Please draw the lower half of the autopilot's case for our drone. The board is 70 x 50 x 1.6 mm, with 3.2 mm holes on a 62 x 42 mm pattern. It needs 3 mm of free height underneath.

The case stands on four soft gel mounts at the same pattern, each with an 8 mm top face and an M3 thread. Long screws come down through lid, board and base into them. The lid must clamp the board itself, not your part, so that the motion sensors cannot rattle.

From the pattern's centre, leads rise at 43 mm to either side along the length, and the edge of a computer stands 35 mm away across it. The mounts suit a light unit: stay under 12 g. The space is dry and shakes at 87 to 127 Hz. We build 50 a year.

A tray with corner pillars does the job, and sintered PA12 makes it in one piece at about 9 g.

The pillars are 9.5 mm square and 5 mm high, a little larger than the mounts' 8 mm faces, so the screw load goes straight down through them. They pass through a 1.6 mm floor and leave 3.4 mm free under the board.

The walls are also 1.6 mm, with 0.4 mm of play round the board. They end 6.0 mm above the underside, 0.6 mm below the board's upper face, and still hold 1 mm of its edge. That small step matters: the lid lands on the board and presses it onto the pillars, where a higher wall would take the clamping force and leave the board loose. A 1.6 mm board may come 0.16 mm thin, and sintering can put the tray and the lid out by about 0.2 mm each, 0.56 mm in all. A step of 0.2 mm could fall short by 0.36 mm; 0.6 mm covers the sum. Outside, the tray is 74 x 54 mm, which keeps it 6 mm from the leads and 8 mm from the computer. The four holes are 3.4 mm for the M3 screws.

CAD program (FreeCAD, mm):

```python
"""Autopilot base."""

import FreeCAD as App
import Part
from FreeCAD import Vector

CLEAR = {2: 2.4, 3: 3.4, 4: 4.5, 6: 6.6}
BOARD_T = 1.6
PILOT_BOARD = (70, 50)
PILOT_HOLES = [(x, y) for x in (-31, 31) for y in (-21, 21)]
PILOT_BASE_H = 5


def holes(points, d, low, high):
    return [Part.makeCylinder(d / 2, high - low, Vector(x, y, low)) for x, y in points]


def slab(width, depth, low, high, r, at=(0, 0)):
    x, y = at
    box = Part.makeBox(width, depth, high - low, Vector(x - width / 2, y - depth / 2, low))
    upright = [e for e in box.Edges if e.BoundBox.ZLength > 0.1]
    return box.makeFillet(r, upright)


width, depth = PILOT_BOARD
base = slab(width + 4, depth + 4, 0, PILOT_BASE_H + BOARD_T - 0.6, r=4)  # low enough that the lid always lands on the board
base = base.cut(slab(width + 0.8, depth + 0.8, 1.6, PILOT_BASE_H + BOARD_T, r=2.4))
base = base.multiFuse([slab(9.5, 9.5, 0, PILOT_BASE_H, 2.5, at) for at in PILOT_HOLES]).removeSplitter()
base = base.cut(holes(PILOT_HOLES, CLEAR[3], 0, PILOT_BASE_H))

result = base.removeSplitter()
Part.show(result)
```
